Please design the button that a finger slides to choose the toy's mode. Take z = 0 at the face of the slide switch inside the toy, z outward, y along the slide.

The switch's stem stands 1.5 mm out of that face. It measures 1.3 mm along y and 0.8 mm across, and its middle is 1.3 mm to one side of the button's centreline. It arrives sideways, from that side, when the circuit board goes in. It has three places, 1.5 mm apart, with detents of about 2 N.

The toy's back wall lies from about z = 2.2 to 3.8. Its window is 6.7 mm long and 2.5 mm wide, centred on the middle place. The button goes in from inside before the board, must not come out through the window, and must let the switch reach both end detents. Indoor use; 100,000 a year.

The switch has its own detents, so the cap only passes on a 2 N push. White ABS, injection moulded, is ample.

A plate 9.6 × 3.6 mm and 1.5 mm thick stays behind the wall. It is wider than the 2.5 mm window, so the cap is captive without a clip. The knob on it is 3.1 mm long. Over 3 mm of travel in a 6.7 mm window, that leaves 0.3 mm at each end, so the detent decides the stop and not the wall. The knob is 3.5 mm high and ends about 1.2 mm outside the wall, with two shallow grooves across its top for grip.

Since the stem comes from the side, its slot is an open fork in the plate's edge. It is 1.4 mm wide for the 1.3 mm stem, and its mouth flares to catch it. The slot runs straight through the plate, so the mould's core forms it without a slide.

CAD program (FreeCAD, mm):

```python
"""Switch cap."""

import math

import FreeCAD as App
import Part
from FreeCAD import Vector

DRAFT = 0.5
PLAY = 0.1  # behind the stem at the slot's root, and in all across the slot's width
LEAD = 0.3  # sizes the flare of the slot's mouth
SWITCH_H = 1.4
STEM_W = 1.3
STEM_T = 0.8
CAP_L = 9.6
CAP_W = 3.6
CAP_T = 1.5
KNOB_L = 3.1
KNOB_W = 2.1
KNOB_H = 3.5
BOARD_T, MAIN_X = 1, -3
STEM_X = -MAIN_X - BOARD_T - SWITCH_H / 2  # from the button's centreline to the stem's middle, toward +x


def stem_fork():
    """The slot in the cap's edge into which the switch's stem drops as the board goes in."""
    root, edge, half = STEM_X - STEM_T / 2 - PLAY, CAP_W / 2, STEM_W / 2 + PLAY / 2
    points = [
        Vector(root, half, 0),
        Vector(root, -half, 0),
        Vector(edge - LEAD, -half, 0),
        Vector(edge + LEAD, -half - 2 * LEAD, 0),
        Vector(edge + LEAD, half + 2 * LEAD, 0),
        Vector(edge - LEAD, half, 0),
    ]
    return Part.Face(Part.makePolygon(points + points[:1]))


def rectangle(width, length, z):
    x, y = width / 2, length / 2
    points = [Vector(-x, -y, z), Vector(x, -y, z), Vector(x, y, z), Vector(-x, y, z)]
    return Part.makePolygon(points + points[:1])


cap = Part.makeBox(CAP_W, CAP_L, CAP_T, Vector(-CAP_W / 2, -CAP_L / 2, 0))
corners = [e for e in cap.Edges if e.BoundBox.ZLength > CAP_T / 2]
cap = cap.makeFillet(1, corners)
cap = cap.cut(stem_fork().extrude(Vector(0, 0, CAP_T)))

inset = KNOB_H * math.tan(math.radians(DRAFT))
knob = Part.makeLoft(
    [
        rectangle(KNOB_W, KNOB_L, CAP_T),
        rectangle(KNOB_W - 2 * inset, KNOB_L - 2 * inset, CAP_T + KNOB_H),
    ],
    True,
    True,
)
cap = cap.fuse(knob).removeSplitter()

for y in (-1.1 / 2, 1.1 / 2):
    start = Vector(-CAP_W / 2, y, CAP_T + KNOB_H + 0.1)
    cap = cap.cut(Part.makeCylinder(0.35, CAP_W, start, Vector(1, 0, 0)))

result = cap
Part.show(result)
```
